Welding current returns through a flexible strap and then a water-cooled cable. Your part joins the two and sits on an insulating plate, 8 mm thick, above earthed steel. It carries 1.6 kA rms, with pulses to 10 kA.

- Strap end: 100 mm wide and 14 mm thick, four 9 mm holes on a 32 x 32 mm square. It reaches 30 mm past the holes' centre toward the cable.
- Cable lug: 60 mm wide and 12 mm thick, four 9 mm holes, 40 mm across by 32 mm along. It reaches 28 mm past the holes' centre toward the strap.
- Both lie on top, in line, and are fixed from above by screws that must not come through the underside.
- Hold-down: M6 screws in insulating bushes with 8 mm shanks and 14 mm collars.

In one of the two places, a steel wall stands 64 mm from the centreline. Two per machine, 24 a year.

This is a joint in a high-current path, so conductivity and flat contact decide. Plain copper flat bar already has good faces; it is sawn to 140 mm and drilled in a jig.

It is 110 mm wide, which carries the full strap and stays 9 mm off the steel wall. The 12 mm thickness takes M8 screws of 25 mm: below the lug and its washer they reach 11.4 mm deep and do not touch the insulation. The weakest section between strap and lug is (110 - 2 x 8.2) x 12 = 1,123 mm², so 1.6 kA makes 1.4 A/mm².

The two groups of threads are 78 mm apart, which leaves 20 mm between strap end and lug. The four 8.2 mm holes for the bushes stand at ±43 mm, outside the lug's 60 mm, and at least 13 mm past the strap's end, so their collars and washers touch neither conductor.

The model, in FreeCAD:

```python
"""Return terminal. z = 0 is the steel's face, under the 8 mm insulating plate; the strap lies toward -y and the cable toward +y."""

import FreeCAD as App
import Part
from FreeCAD import Vector


def both(half, middle=0):
    return middle - half, middle + half


def grid(xs, ys, zs):
    """All points of these coordinates; each is one number or several."""
    xs, ys, zs = (v if isinstance(v, (tuple, list)) else (v,) for v in (xs, ys, zs))
    return [Vector(x, y, z) for x in xs for y in ys for z in zs]


def shifted(points, offset):
    return [p + offset for p in points]


BAND_HOLES = grid(both(16), both(16), 0)
TERMINAL_W = 110
TERMINAL_L = 140
TERMINAL_T = 12
TERMINAL_TOP = 20
TERMINAL_BAND = Vector(0, -38, TERMINAL_TOP)
TERMINAL_HOLES = grid(both(43), (5, 55), TERMINAL_TOP)
TERMINAL_CABLE = Vector(0, 40, TERMINAL_TOP)
POLE_HOLES = grid(both(20), both(16), 0)
BUSH = {6: (8, 14, 8), 8: (11, 26, 4)}  # by screw size: shank's diameter, collar's diameter, shank's length


def drill(points, d, depth):
    """Holes that enter at points, in a face that looks up."""
    return [Part.makeCylinder(d / 2, depth, p, Vector(0, 0, -1)) for p in points]


def make_return_terminal():
    plate = Part.makeBox(TERMINAL_W, TERMINAL_L, TERMINAL_T,
                         Vector(-TERMINAL_W / 2, -TERMINAL_L / 2, TERMINAL_TOP - TERMINAL_T))
    holes = drill(TERMINAL_HOLES, BUSH[6][0] + 0.2, TERMINAL_T)
    holes += drill(shifted(BAND_HOLES, TERMINAL_BAND) + shifted(POLE_HOLES, TERMINAL_CABLE), 8, TERMINAL_T)
    return plate.cut(holes)


result = make_return_terminal()
Part.show(result)
```
